This part holds one finger of an artificial hand and guides the screw drive that closes it. Origin on the knuckle axis; x to the palm, y along the axis, z to the fingertip (mm).

- Finger root: 8.8 wide, on a 4 mm pivot. Pivot heads: 8.5 across, 1.3 high, bearing faces 15.9 apart.
- Fixed link pin: 2 × 14, at x -2.8, z 4; removable.
- Drive screw: M4, at x 0.2. Its 5 × 10 × 4 thrust bearing pushes up at z -25.4.
- Sliding nut: x -5.15 to 7.95, 9 wide, corner radius 3.05, reaching down to z -24.1.
- Motor flange: on z -30.65, two M2 screws 16 apart across the screw's axis, at -36° from x; a spigot 9.97 across and 0.8 high centres it in the mouth of the bearing's 10 mm seat.
- Hand frame: seat at x -10, up to z -13.7, M2.5 screws at z -16.5 and -23; slot 14.2 wide below the knuckle, its walls up to z -23.3, behind x -6 up to z -16.5 and behind x -7.5 up to z -13. Next finger 20.5 away.
- Loads: 110 N along z at x 22; 490 N bearing thrust.
- Make 800 a year.

The pivot, nut guide and bearing seat must line up, so one milled block of 7075-T6 holds all three. The drive's pull then closes inside the block instead of passing through the hand's frame.

The fork is 9.1 mm wide, 0.15 mm clear of the finger on each side. Its cheeks are 3.4 mm thick under the recesses that sink the pivot heads almost flush. The boss is 18.4 mm wide, which leaves 2.1 mm to the next finger; the body below narrows to 14 mm for the frame's slot.

The nut guide has 3.1 mm corners, so a 6 mm cutter reaches its floor from above. The bearing is bored from below, against a 1 mm web.

The finger load tips the block about the top of its seat: 110 N × 32 mm puts about 345 N on the lower M2.5 screw, or 100 MPa. The link pin's hole is blind and opens partly under a pivot head, which keeps the pin in.

CAD program (CadQuery, mm):

```python
"""Knuckle housing."""

import math
import cadquery as cq

PIN = 2  # hardened stainless ISO 8734 pins of the linkages
SLIP = 0.01
LEAD_IN = 0.6
PITCH = {1.6: 0.35, 2: 0.4, 2.5: 0.45, 3: 0.5, 4: 0.7, 9: 0.5}
CLEAR = {1.6: 1.8, 2: 2.2, 2.5: 2.7, 3: 3.4, 4: 4.5, 5: 5.3}
ANCHOR = (-2.8, 4)  # coupling bar pin in the knuckle
PIVOT = 4
PIVOT_GRIP = 15.9
HEAD_RECESS, RECESS_FLOOR = 9, PIVOT_GRIP / 2
EAR_RADIUS = 8
EAR_TAPPED = 4.1
FINGER_EARS = -36
SCREW = 4
THRUST_BEARING = (5, 10, 4)
COLLAR = 1
SCREW_FLOAT = 0.25
BOSS, BOSS_HALF, FLANK_HALF, BARREL_HALF, FORK_HALF = 14, 9.2, 8.8, 7, 4.55
HOUSING_BACK, HOUSING_FRONT, BARREL_FRONT = -10, 9.7, 8.8
BOSS_RIM = BOSS_HALF - FLANK_HALF  # the boss blends into the flank by a chamfer
SCREW_X = 0.2
NUT_FLOOR = -24.4
THRUST_TOP = -25.4
COLLAR_TOP = THRUST_TOP - THRUST_BEARING[2]
SCREW_END = COLLAR_TOP - COLLAR
HOUSING_END = SCREW_END - SCREW_FLOAT  # the return spring keeps the collar on its bearing, so the float is no play
FORK_FLOOR, FORK_BACK_FLOOR, FORK_STEP, FLANK_ROUND, BARREL_CHAMFER = -11.5, -6.5, 1, 2.5, 1.5
HOUSING_SHAPE = [(HOUSING_BACK, HOUSING_END, 0), (BARREL_FRONT, HOUSING_END, 0), (BARREL_FRONT + 2.1, -16.2, -2.1), (HOUSING_FRONT - 0.6, -13.6, 0.6), (HOUSING_FRONT - 1.5, -8.6, 1.5),
                 (8.7, -3.1, -2.1), (0, 0, BOSS / 2), (-6.5, 6.5, -2.1), (-7.3, 3, 0.8), (HOUSING_BACK + 2, -5.7, 2)]
FLANK_STEP = (4.4, -15.7)
FLANK_SHAPE = [(-12, -4.3), (-7.2, -8.8, 4), (-6.1, -12, 6), (-5.3, -23), (FLANK_STEP[0], -22.6), (*FLANK_STEP, 1.1), (12, FLANK_STEP[1]), (12, 9), (-12, 9)]  # round inside corner
NUT_BACK = -5.2
NUT_FRONT = 8
NUT_ROUND = 3.1
MODULE_SCREWS, ANCHOR_DEEP = (-16.5, -23), 15.7
BACK_POCKET, BACK_WEB_HALF = [(-7.8, -12, 1.3), (-7.3, -22.5, 1.8)], 2.5  # one in each side of the back wall
CHAMFER_TOP, ROUND_FROM = FLANK_STEP[1] - 1.5, FLANK_STEP[1] - 1


def polar(radius, angle):
    return radius * math.cos(math.radians(angle)), radius * math.sin(math.radians(angle))


def belt(rounds, y0, y1):
    """The outline drawn taut, anticlockwise, round circles (x, z, radius), extruded from y0 to y1; a negative radius is a hollow."""
    angles = []
    for (xa, za, ra), (xb, zb, rb) in zip(rounds, rounds[1:] + rounds[:1]):
        dx, dz = xb - xa, zb - za
        angles.append(math.degrees(math.atan2(dz, dx) - math.acos((ra - rb) / math.hypot(dx, dz))))
    profile = cq.Workplane("XZ", origin=(0, y0, 0))
    for k, (x, z, radius) in enumerate(rounds):
        sweep = (angles[k] - angles[k - 1]) % math.copysign(360, radius)
        start, middle, end = [(x + u, z + v) for u, v in (polar(radius, angles[k - 1] + part * sweep) for part in (0, 0.5, 1))]
        profile = profile.lineTo(*start) if k else profile.moveTo(*start)
        if radius:
            profile = profile.threePointArc(middle, end)
    return profile.close().extrude(y0 - y1)


def block(x0, x1, half, z0, z1):
    """A box from -half to half in y."""
    return cq.Workplane("XY").box(x1 - x0, 2 * half, z1 - z0, centered=False).translate((x0, -half, z0))


def hole(at, along, d, depth, mouth=0):
    """A round hole; mouth is the width of a 90 degree countersink or lead-in."""
    at, along = cq.Vector(*at), cq.Vector(*along)
    drill = cq.Workplane(obj=cq.Solid.makeCylinder(d / 2, depth, at, along))
    if mouth:
        drill = drill.union(cq.Workplane(obj=cq.Solid.makeCone(mouth / 2, d / 2, (mouth - d) / 2, at, along)))
    return drill


def ears(angle, x=0.0):
    """Where the two screws of a motor's flange stand."""
    return [(x + u, v) for u, v in (polar(EAR_RADIUS, angle), polar(EAR_RADIUS, angle + 180))]


flank = (
    cq.Workplane("XZ", origin=(0, FLANK_HALF, 0))
    .polyline([corner[:2] for corner in FLANK_SHAPE])
    .close()
    .extrude(2 * FLANK_HALF)
)
for x, z, *radius in FLANK_SHAPE:
    if radius:
        flank = flank.edges("|Y").edges(cq.selectors.NearestToPointSelector((x, 0, z))).fillet(radius[0])
boss = (
    cq.Workplane("XZ", origin=(0, BOSS_HALF, 0))
    .circle(BOSS / 2)
    .extrude(2 * BOSS_HALF)
    .faces("|Y")
    .edges()
    .chamfer(BOSS_RIM)
)
flank = flank.union(block(-12, 12, BARREL_HALF, HOUSING_END - 1, 0)).union(boss)

housing = belt(HOUSING_SHAPE, -BOSS_HALF, BOSS_HALF).intersect(flank)
for side in (1, -1):
    # What the chamfer takes off the barrel's front edge
    corner = (
        cq.Workplane("XY", origin=(0, 0, HOUSING_END))
        .polyline([
            (BARREL_FRONT - BARREL_CHAMFER - 1, side * (BARREL_HALF + 1)),
            (BARREL_FRONT + 1, side * (BARREL_HALF - BARREL_CHAMFER - 1)),
            (BARREL_FRONT + 1, side * (BARREL_HALF + 1)),
        ])
        .close()
        .extrude(CHAMFER_TOP - HOUSING_END)
    )
    outer = FLANK_ROUND + 2
    sector = (
        cq.Workplane("XY", origin=(HOUSING_FRONT - FLANK_ROUND, side * (FLANK_HALF - FLANK_ROUND), ROUND_FROM))
        .moveTo(FLANK_ROUND, 0)
        .lineTo(outer, 0)
        .threePointArc(polar(outer, 45 * side), (0, side * outer))
        .lineTo(0, side * FLANK_ROUND)
        .threePointArc(polar(FLANK_ROUND, 45 * side), (FLANK_ROUND, 0))
        .close()
        .extrude(-ROUND_FROM)
    )
    housing = (
        housing.cut(corner)
        .cut(sector)
        .cut(hole((0, side * BOSS_HALF, 0), (0, -side, 0), HEAD_RECESS, BOSS_HALF - RECESS_FLOOR))
        .cut(hole((0, side * RECESS_FLOOR, 0), (0, -side, 0), PIVOT, RECESS_FLOOR, PIVOT + LEAD_IN))
        .cut(belt(BACK_POCKET, side * BACK_WEB_HALF, side * BARREL_HALF))
    )
housing = housing.cut(hole((ANCHOR[0], BOSS_HALF, ANCHOR[1]), (0, -1, 0), PIN + SLIP, ANCHOR_DEEP, PIN + LEAD_IN))  # the pivot's head keeps the pin in, and a magnet draws it
housing = (
    housing.cut(block(-12, 12, FORK_HALF, FORK_BACK_FLOOR, BOSS))
    .cut(block(FORK_STEP, 12, FORK_HALF, FORK_FLOOR, BOSS))
    .cut(block(NUT_BACK, NUT_FRONT, FORK_HALF, NUT_FLOOR, BOSS).edges("|Z").fillet(NUT_ROUND))
)
end = (SCREW_X, 0, HOUSING_END)
housing = housing.cut(hole(end, (0, 0, 1), CLEAR[SCREW], NUT_FLOOR - HOUSING_END))
housing = housing.cut(hole(end, (0, 0, 1), THRUST_BEARING[1], THRUST_TOP - HOUSING_END, THRUST_BEARING[1] + LEAD_IN))
for at in ears(FINGER_EARS, SCREW_X):
    housing = housing.cut(hole((*at, HOUSING_END), (0, 0, 1), 2, EAR_TAPPED))
    housing = housing.cut(hole((*at, HOUSING_END), (0, 0, 1), 2 - PITCH[2], EAR_TAPPED + 0.8))
for z in MODULE_SCREWS:
    housing = housing.cut(hole((HOUSING_BACK, 0, z), (1, 0, 0), 2.5, NUT_BACK - HOUSING_BACK + 1))

result = housing
```
